A 3.7 kg drone lands on four thin legs, on roofs, concrete and wet grass. Each leg needs a soft end that grips, spares the leg and can be replaced by hand.

- The leg's tip is a round plastic pin, 8.5 mm in diameter. It ends 2 mm above the ground and stays cylindrical up to 14 mm.
- A ridge runs round the pin 7 mm above the ground, 9.2 mm across, sloped toward the tip and steep on top.
- The leg is hollow, with a 4 mm bore, and water has to drain out through its end.
- One leg may touch down first and take the whole weight, 37 N.
- Sun, rain and frost.
- 480 a year.

Weather and grip call for rubber, and EPDM stands sun and frost. At 480 a year a simple two-plate mould, charged with a weighed piece of rubber, is enough.

The foot is a cup 11 mm across and 14 mm high. Its bore is plain and 7.9 mm wide, so it stretches 8 % over the pin and 16 % over the ridge, which bites into it. No groove is moulded for the ridge, so the core draws straight out.

The floor is 2 mm thick with a 2 mm drain hole in the middle. A 2.5 mm radius round the lower edge lets the foot slide over rough ground without catching. It leaves a flat 6 mm across, about 25 mm² without the hole, so a landing on one leg presses it with 37 / 25 = 1.5 MPa.

CAD program (build123d, mm):

```python
"""Foot."""

from build123d import *

LEG_TIP_Z = 2
FOOT_D, FOOT_H = 11, 14
FOOT_BORE = 7.9
FOOT_DRAIN_D = 2
UP = (Align.CENTER, Align.CENTER, Align.MIN)

with BuildPart() as foot:
    Cylinder(FOOT_D / 2, FOOT_H, align=UP)
    fillet(foot.edges().group_by(Axis.Z)[0], 2.5)
    chamfer(foot.edges().group_by(Axis.Z)[-1], 0.5)
    with Locations((0, 0, LEG_TIP_Z)):
        Cylinder(FOOT_BORE / 2, FOOT_H, align=UP, mode=Mode.SUBTRACT)  # stretched over the leg and its barb
    Hole(FOOT_DRAIN_D / 2)

result = foot.part
```
